This pinion carries a brass wheel and drives the next gear of a servo. It turns on a fixed, ground 1.2 mm steel pin at up to 12,800 rpm, in grease, passing 4.4 mN m at stall.

Heights count from the pad that it stands on. Its own wheel, 0.7 mm thick with a 2.1 mm bore, sits at the bottom. The wheel that it drives has 30 teeth, module 0.3, shift -0.45, lies from 1.22 to 2.22 mm and turns 5.85 mm away. Another gear on the same pin has its foot at 2.67 mm and spins at a different speed. Leave 0.07 mm of end play at each face. The shop can broach a small bore but can't ream or hone one. We need 20,000 a year.

The centres allow 39 teeth, so the pinion has 9, with a +0.45 shift against undercut. It runs directly on the pin, which asks for a hard bore: 42CrMo4, bought quenched and tempered to about 32 HRC, which a broach still cuts, then turned, broached and hobbed. No hardening follows, because it would move the bore, which can't be honed afterwards.

The total length is 2.67 - 0.14 = 2.53 mm. Of this, 0.7 mm is a 2.13 mm spigot, 0.03 mm tight in the wheel, and 1.68 mm is toothed, which covers the driven wheel with margin at both ends. The last 0.15 mm is a plain 2.2 mm collar, so the gear above rubs on a smooth ring and not on tooth ends.

The bore is cut to 1.22 mm. The pressed wheel squeezes it by about 0.005 mm, which leaves about 0.015 mm to run on the pin.

The part in build123d (millimetres):

```python
"""First pinion, from its foot, which runs 0.07 mm above the pad."""

import math
from build123d import *

MODULE = 0.3
PINION_TEETH = 9
SHIFT = 0.45  # plus on the pinions against undercut, minus on the wheels
TOPPING = 0.2  # modules off a pinion's outside diameter, for a land on its tips
FLOAT = 0.07
RUN = 0.015  # play of the bore on its ground pin, once the wheel is on
PRESS = 0.03  # a pinion's spigot in its wheel
FIRST_CLOSURE = 0.005
BREAK, FINE_BREAK = 0.1, 0.05  # edges of small bores, and of thin spigots and bushes
FIRST_WHEEL_T = 0.7
WHEEL_T = 1.0
WHEEL_BORE = 2.1
WHEEL_GAP = 0.45  # from one wheel's face to the next; 0.18 is left at full end play
COLLAR_D, COLLAR_H = 2.2, 0.15  # a pinion ends in a plain thrust face
THRUST_Z = -0.65
FIRST_Z = THRUST_Z + FLOAT
SECOND_Z = FIRST_Z + FIRST_WHEEL_T + WHEEL_GAP
THIRD_Z = SECOND_Z + WHEEL_T + WHEEL_GAP
FIRST_FACE = THIRD_Z - FLOAT - COLLAR_H - FIRST_Z - FIRST_WHEEL_T  # lengths of the pinions' teeth
PIN_D = 1.2
FIRST_BORE = PIN_D + RUN + FIRST_CLOSURE
UP = (Align.CENTER, Align.CENTER, Align.MIN)
DOWN = (Align.CENTER, Align.CENTER, Align.MAX)


def tip_d(teeth, shift):
    return MODULE * (teeth + 2 + 2 * shift - (TOPPING if shift > 0 else 0))


def involute_teeth(teeth, shift, thinned=0, module=MODULE, angle=20, outside=None):
    """The outline of a spur gear, with a tooth on +X."""
    a = math.radians(angle)
    pitch = module * teeth / 2
    base, root, tip = pitch * math.cos(a), pitch - (1.25 - shift) * module, (outside or tip_d(teeth, shift)) / 2
    foot = max(base, root)
    radii = [foot + (tip - foot) * (k / 4) ** 2 for k in range(5)]

    def half(r):
        roll = math.acos(base / r)
        return (math.pi / 2 + 2 * shift * math.tan(a) - thinned / module) / teeth + math.tan(a) - a - math.tan(roll) + roll

    def at(tooth, turn, r):
        return r * math.cos(2 * math.pi * tooth / teeth + turn), r * math.sin(2 * math.pi * tooth / teeth + turn)

    # under the base circle a flank runs straight to the land that the hob's tip leaves
    heel = (math.pi / 2 + 2.5 * math.tan(a)) / teeth if root < base else half(root)
    with BuildSketch() as outline:
        with BuildLine():
            for k in range(teeth):
                for side in (-1, 1):
                    Spline([at(k, side * half(r), r) for r in radii])
                    if root < base:
                        Line(at(k, side * heel, root), at(k, side * half(base), base))
                ThreePointArc(at(k, -half(tip), tip), at(k, 0, tip), at(k, half(tip), tip))
                ThreePointArc(at(k, heel, root), at(k + 0.5, 0, root), at(k + 1, -heel, root))
        make_face()
    return outline.sketch


face = FIRST_FACE
spigot = FIRST_WHEEL_T
bore = FIRST_BORE

with BuildPart() as gear:
    Cylinder((WHEEL_BORE + PRESS) / 2, spigot, align=UP)
    chamfer(gear.edges().group_by(Axis.Z)[0], FINE_BREAK)
    with BuildSketch(Plane.XY.offset(spigot)):
        add(involute_teeth(PINION_TEETH, SHIFT))
    extrude(amount=face)
    with Locations((0, 0, spigot + face + COLLAR_H)):
        Cylinder(COLLAR_D / 2, COLLAR_H, align=DOWN)
        CounterSinkHole(bore / 2, bore / 2 + BREAK, counter_sink_angle=90)

result = gear.part
```
